A plunger closes a prosthetic finger through a short chain of two links, which folds when the finger is pushed from behind. Design the link next to the plunger.

Take the plunger's pin as datum. It is 1.5 mm in diameter and fixed in the plunger, across a fork slot 3 mm wide, whose floor lies 3 mm behind the pin and has its corners rounded to 1.3 mm. The plunger is 6.95 mm in diameter; its nose reaches 2.5 mm ahead of the pin and is bevelled by 1.3 mm at 45 degrees. At 7.5 mm a second 1.5 mm pin joins the next link, whose end is a round-ended tongue 2 mm thick and 3.5 mm high; from 3.3 mm beyond the pin that link is 4 mm wide. That link turns on the pin, so yours must hold it.

The link must turn at least 90 degrees either way at the plunger and fold at least 110 degrees at the second pin. In the closed fist it is drawn into a 7 mm bore. The pull is 154 N in a full grip and 370 N at worst. 800 a year.

One end has to enter a slot and the other has to straddle a tongue. So the link is a 2.8 mm tongue at the plunger and a clevis at the far end, 4.7 mm wide with a 2.2 mm slot. With a height of 3.5 mm its diagonal is 5.9 mm, which passes the 7 mm bore.

At the clevis pin each cheek is 1.25 mm thick, with 2.0 mm of height left beside the hole. Two cheeks make 5.0 mm2, and 370 N gives 74 MPa. I choose 42CrMo4 steel, which also stands the pressure of such thin pins.

The shoulders and the slot's floor are cut to shallow points, back toward the edges, so that the neighbours can swing past them. Those faces would be slow to mill 800 times a year, so the link is investment-cast. Its holes are drilled in a jig, and reamed once the link is brass-plated: 1.55 mm to turn on the plunger's pin, and 1.49 mm to grip the other.

CAD program (FreeCAD, mm):

```python
"""Inner pull link."""

import FreeCAD as App
import Part
from FreeCAD import Vector

SMALL_PIN_D = 1.5
RUN = 0.1
LEAD_IN = 0.3
LIGHT_PRESS = 0.01
PLUNGER_NOSE = 2.5
PLUNGER_SLOT = 3
PULL_HALF = 7.5
PULL_H = 3.5
CLEVIS_W = 4.7
TONGUE_W = 2
FOLD_RELIEF = 3.3


def across(corners, y0, y1):
    """A side outline (x, z), drawn out from y0 to y1."""
    points = [Vector(x, y0, z) for x, z in corners]
    face = Part.Face(Part.makePolygon(points + points[:1]))
    return face.extrude(Vector(0, y1 - y0, 0))


def cross_hole(d, x, z, y0=-20, y1=20):
    return Part.makeCylinder(d / 2, y1 - y0, Vector(x, y0, z), Vector(0, 1, 0))


def lead_in(d, at, way, edge=LEAD_IN):
    """The countersink at a bore's mouth."""
    return Part.makeCone(d / 2 + edge, d / 2 - RUN, edge + RUN, at, way)


def pin_hole(d, x, z, mouth, edge=LEAD_IN):
    """A reamed cross hole whose pin enters at y = mouth."""
    return [cross_hole(d, x, z), lead_in(d, Vector(x, mouth, z), Vector(0, -1, 0), edge)]


def inner_pull_casting():
    r, y = PULL_H / 2, -CLEVIS_W / 2
    profile = Part.Wire([
        Part.LineSegment(Vector(0, y, -r), Vector(PULL_HALF, y, -r)).toShape(),
        Part.Arc(Vector(PULL_HALF, y, -r), Vector(PULL_HALF + r, y, 0), Vector(PULL_HALF, y, r)).toShape(),
        Part.LineSegment(Vector(PULL_HALF, y, r), Vector(0, y, r)).toShape(),
        Part.Arc(Vector(0, y, r), Vector(-r, y, 0), Vector(0, y, -r)).toShape(),
    ])
    body = Part.Face(profile).extrude(Vector(0, CLEVIS_W, 0))
    # shoulders and slot are cut back toward the edges, so that the link turns by 97 degrees and folds by 122, either way; if the finger is pushed further, the plunger slides in
    tongue, edge = (PLUNGER_SLOT - 0.2) / 2, PULL_HALF - FOLD_RELIEF
    shoulder, slot = [[(end, -2), (edge, -2), (apex, 0), (edge, 2), (end, 2)] for end, apex in ((-3, PLUNGER_NOSE + 0.9), (12, PULL_HALF - 2.1))]
    for tool in (across(shoulder, tongue, 4), across(shoulder, -4, -tongue), across(slot, -TONGUE_W / 2 - RUN, TONGUE_W / 2 + RUN)):
        body = body.cut(tool)
    return body.removeSplitter()


part = inner_pull_casting()
for tool in pin_hole(SMALL_PIN_D + 0.05, 0, 0, (PLUNGER_SLOT - 0.2) / 2) + pin_hole(SMALL_PIN_D - LIGHT_PRESS, PULL_HALF, 0, CLEVIS_W / 2):
    part = part.cut(tool)

result = part.removeSplitter()
Part.show(result)
```
